- Carries a small motor above and lets its shaft drive a spray disc below, on a crop-spraying drone. Datum: centre of the top face.
- Four posts above, tapped M3, on 44 × 29 mm.
- Motor above, 28 mm across: four M3 on the diagonals, one pair on a 16 mm and the other on a 19 mm circle. Its shaft carries a 5 mm clip at the plate.
- Disc below, 56 mm across; its rim turns 7.5 mm under the top face, and the 8 mm stud that carries its nut ends 7 mm under it.
- Liquid nozzle: a 6.02 mm shank pressed in, under a 7.9 mm shoulder. Its axis meets the top face 20 mm from the centre, toward the middle between two posts 29 mm apart, and leans outward 30° from upright. The shoulder sits 1.5 mm down that axis.
- The plate should keep the disc's mist off the motor.
- Sideways knocks of 20 N. 200 a year.

The nozzle sets the thickness. Its shoulder sits 1.3 mm below the top, and the press fit has to live in what remains. With 4.76 mm of 6061-T6 the leaning bore grips 4 mm of the shank on average; a 3 mm plate would leave 2 mm. The disc's rim still runs 2.7 mm clear, and the end of its stud 2.2 mm.

The posts stand right above that rim, so no screw head may hang down. All eight screws are countersunk from below.

At 66 mm across, the plate overhangs the disc by 5 mm all round and shields the motor. The shaft hole is 6 mm, just enough for the clip; there is no seal, so some mist can still creep up.

The blank is laser cut, and the screw holes are drilled and countersunk in a jig. The nozzle's 8.5 mm seat and 6 mm bore are cut with the plate tilted 30°, in one setting, so they share an axis. Clear anodising finishes it, with the 6 mm bore plugged: the film would narrow it by about 0.01 mm, and the press fit is only 0.02 mm.

The part in CadQuery (millimetres):

```python
"""Cage plate. Its underside lies on z = 0; the brief's datum, the centre of the top face, is at z = CAGE_T."""

import math
import cadquery as cq

M3_CLEAR = 3.4
BOLT_SPAN = 29
TIP_SPAN = 44
CAGE_D, CAGE_T, CAGE_OPEN, SINK_D = 66, 4.76, 6, 6.8
FEED_AT, FEED_LEAN, FEED_HOLE, FEED_SEAT_D, FEED_SINK = 20, 30, 6, 8.5, 1.5  # the nozzle leans through the plate, and aims beside the disc's nut
NOZZLE_HEAD = 9
NOZZLE_REACH = 11.5
SPINNER_HOLES = (16, 19)


def polar(r, angle):
    return r * math.cos(math.radians(angle)), r * math.sin(math.radians(angle))


def corners(across_x, across_y, centre=(0, 0)):
    """The four places of a rectangular pattern."""
    return [(centre[0] + sx * across_x / 2, centre[1] + sy * across_y / 2) for sx in (-1, 1) for sy in (-1, 1)]


TIP_HOLES = corners(TIP_SPAN, BOLT_SPAN)
SPINNER_SCREWS = [polar(SPINNER_HOLES[k % 2] / 2, 45 + 90 * k) for k in range(4)]
FEED = cq.Location((FEED_AT, 0, 0), (0, FEED_LEAN, 0)) * cq.Location((0, 0, -FEED_SINK))  # the nozzle's seat, from the middle of the cage plate's top

plate = cq.Workplane("XY").circle(CAGE_D / 2).circle(CAGE_OPEN / 2).extrude(CAGE_T)

seat = cq.Plane(cq.Location((0, 0, CAGE_T)) * FEED)
plate = plate.cut(cq.Workplane(seat).circle(FEED_SEAT_D / 2).extrude(NOZZLE_HEAD))
plate = plate.cut(cq.Workplane(seat).circle(FEED_HOLE / 2).extrude(-NOZZLE_REACH))

# the screws sink into the underside, where the workplane's y runs along -y
underside = cq.Workplane(cq.Plane(origin=(0, 0, 0), xDir=(1, 0, 0), normal=(0, 0, -1)))
plate = (
    plate.copyWorkplane(underside)
    .pushPoints([(x, -y) for x, y in TIP_HOLES + SPINNER_SCREWS])
    .cskHole(M3_CLEAR, SINK_D, 90)
)

result = plate
```
